An 80 mm fan cools the inverter in a benchtop plasma treater. Design the piece that holds this fan upright on the chassis and carries three air hoses past it. Measure up from the chassis, rearward from the fan's axis, and inward from the plane on which a foam intake collar is stuck.

- Fan: inward side, 25 mm thick, axis 46.5 mm up, bore 76.4 mm, holes on 71.5 mm square.
- Heat sink: starts 27.5 mm inward.
- Collar: 119 mm high, from -60 to 50 mm rearward; open from 6 to 113 mm up and from -51 to 41 mm rearward.
- Chassis: 4.5 mm holes, reached from below, 11 mm inward at -45, 40 and 125 mm rearward.
- Air valve: 34 to 62 mm inward, 90 to 130 mm rearward, 60 mm high. A hand and the cabinet's intake air must get past to it.
- Hoses: 6 mm each, side by side 120 mm up, centred 19 mm inward, three tied at 5 mm and two at 125 mm rearward.

The fan weighs 74 g; vans give shocks of 5 g. Rooms are -10 to 50 °C. We need 400 a year.

The fan, hoses and chassis call for three flat faces, so at 400 a year this is one laser-cut and bent sheet. Galvanised steel needs no paint inside a cabinet. At 1.5 mm thick it leaves 1 mm between fan and heat sink. The shock load is only 0.074 x 5 x 9.81 = 3.6 N.

The foot turns inward, under the fan, because the outer face must stay flat for the collar. Holes of 5.4 mm take pressed-in M4 nuts; the sheet itself would hold only two turns of thread. The fan's four nuts stand out of the outer face, but within the collar's opening.

A 76 mm square window gives access to the valve and lets air through. It starts 52 mm behind the fan's axis, 2 mm beyond the collar, so it does not open the fan's intake duct.

The top edge is bent into a shelf, 36 mm deep and 140 mm long, for the hoses. Each pair of tie slots is 22 mm apart, which leaves 19.5 mm between them for up to 18 mm of hose.

The part in FreeCAD (millimetres):

```python
"""Fan bracket.

x runs rearward from 65 mm behind the fan's axis, y upward from 70.5 mm above the chassis, z inward from the collar's plane.
"""

import math
import FreeCAD as App
import Part
from FreeCAD import Vector

SHEET = 1.5
BEND_R = 1.5
BEND_OUT = BEND_R + SHEET
CLINCH = {3: (4.2, 6.3, 1.5), 4: (5.4, 7.9, 2), 5: (6.4, 8.7, 2)}  # shank, body, height
STANDOFF_H = 10
FOOT_H = 20
RAIL_H = 16
DECK = FOOT_H + RAIL_H
PANEL_Z = 117
PANEL_R = 4
CHASSIS_T = 2
CHASSIS_Z = DECK - SHEET + STANDOFF_H
CHASSIS_TOP = CHASSIS_Z + CHASSIS_T
SINK_AT = (-20, -65)
TIE_SLOT = (7, 2.5)
FRONT_FAN = {"pitch": 71.5, "bore": 76.4}
FRONT_FAN_AT = (SINK_AT[1], -24)
BRACKET_X, BRACKET_Y, BRACKET_L, BRACKET_H, BRACKET_FOOT, BRACKET_SHELF, SHELF_L = -135, -25, 200, 120, 18, 36, 140
BRACKET_SCREWS = [(BRACKET_X + 11, BRACKET_Y + y) for y in (-85, 0, 85)]
WINDOW_S, WINDOW_Y = 76, 25  # in the bracket, for air and a hand at the valve
TIE_X, TIE_SPAN, TIE_YS = -116, 22, (-60, 60)  # slots for the hose ties


def flange(x, y, side, width, length):
    """An upward bend and its leg, centred on x, from the sheet's edge at y. side: 1 leads to +y, -1 to -y."""
    def point(out, z):
        return Vector(x - width / 2, y + side * out, z)

    def middle(radius):
        return point(radius * math.sin(math.pi / 4), BEND_OUT - radius * math.cos(math.pi / 4))

    end = BEND_OUT + length
    profile = Part.Wire([
        Part.Arc(point(0, 0), middle(BEND_OUT), point(BEND_OUT, BEND_OUT)).toShape(),
        Part.makeLine(point(BEND_OUT, BEND_OUT), point(BEND_OUT, end)),
        Part.makeLine(point(BEND_OUT, end), point(BEND_R, end)),
        Part.makeLine(point(BEND_R, end), point(BEND_R, BEND_OUT)),
        Part.Arc(point(BEND_R, BEND_OUT), middle(BEND_R), point(0, SHEET)).toShape(),
        Part.makeLine(point(0, SHEET), point(0, 0)),
    ])
    return Part.Face(profile).extrude(Vector(width, 0, 0))


def slot(x, y, z, length, width, depth):
    """A slot along x, centred on x and z, that runs from y towards +y."""
    r = width / 2
    a = length / 2 - r
    profile = Part.Wire([
        Part.makeLine(Vector(x - a, y, z - r), Vector(x + a, y, z - r)),
        Part.Arc(Vector(x + a, y, z - r), Vector(x + a + r, y, z), Vector(x + a, y, z + r)).toShape(),
        Part.makeLine(Vector(x + a, y, z + r), Vector(x - a, y, z + r)),
        Part.Arc(Vector(x - a, y, z + r), Vector(x - a - r, y, z), Vector(x - a, y, z - r)).toShape(),
    ])
    return Part.Face(profile).extrude(Vector(0, depth, 0))


foot, top = CHASSIS_TOP - PANEL_Z + BEND_OUT, CHASSIS_TOP + BRACKET_H - PANEL_Z - BEND_OUT
bracket = Part.makeBox(BRACKET_L, top - foot, SHEET, Vector(BRACKET_Y - BRACKET_L / 2, foot, 0))
bracket = bracket.multiFuse([
    flange(BRACKET_Y, foot, -1, BRACKET_L, BRACKET_FOOT - BEND_OUT),
    flange(0, top, 1, SHELF_L, BRACKET_SHELF - BEND_OUT),  # shelf for the hoses
]).removeSplitter()

window = Part.makeBox(WINDOW_S, WINDOW_S, SHEET, Vector(WINDOW_Y - WINDOW_S / 2, -WINDOW_S / 2, 0))
window = window.makeFillet(PANEL_R, [e for e in window.Edges if e.BoundBox.ZLength > SHEET / 2])
cuts = [window]

fan_x, fan_y = FRONT_FAN_AT
cuts.append(Part.makeCylinder(FRONT_FAN["bore"] / 2, SHEET, Vector(fan_x, fan_y, 0)))
for i in (-1, 1):  # 80 mm fan
    for j in (-1, 1):
        at = Vector(fan_x + i * FRONT_FAN["pitch"] / 2, fan_y + j * FRONT_FAN["pitch"] / 2, 0)
        cuts.append(Part.makeCylinder(CLINCH[4][0] / 2, SHEET, at))

for x, y in BRACKET_SCREWS:
    cuts.append(Part.makeCylinder(CLINCH[4][0] / 2, BEND_OUT, Vector(y, foot, x - BRACKET_X), Vector(0, -1, 0)))

for y in TIE_YS:
    for side in (-1, 1):
        cuts.append(slot(y, top, TIE_X - BRACKET_X + side * TIE_SPAN / 2, *TIE_SLOT, BEND_OUT))

result = bracket.cut(cuts).removeSplitter()
Part.show(result)
```
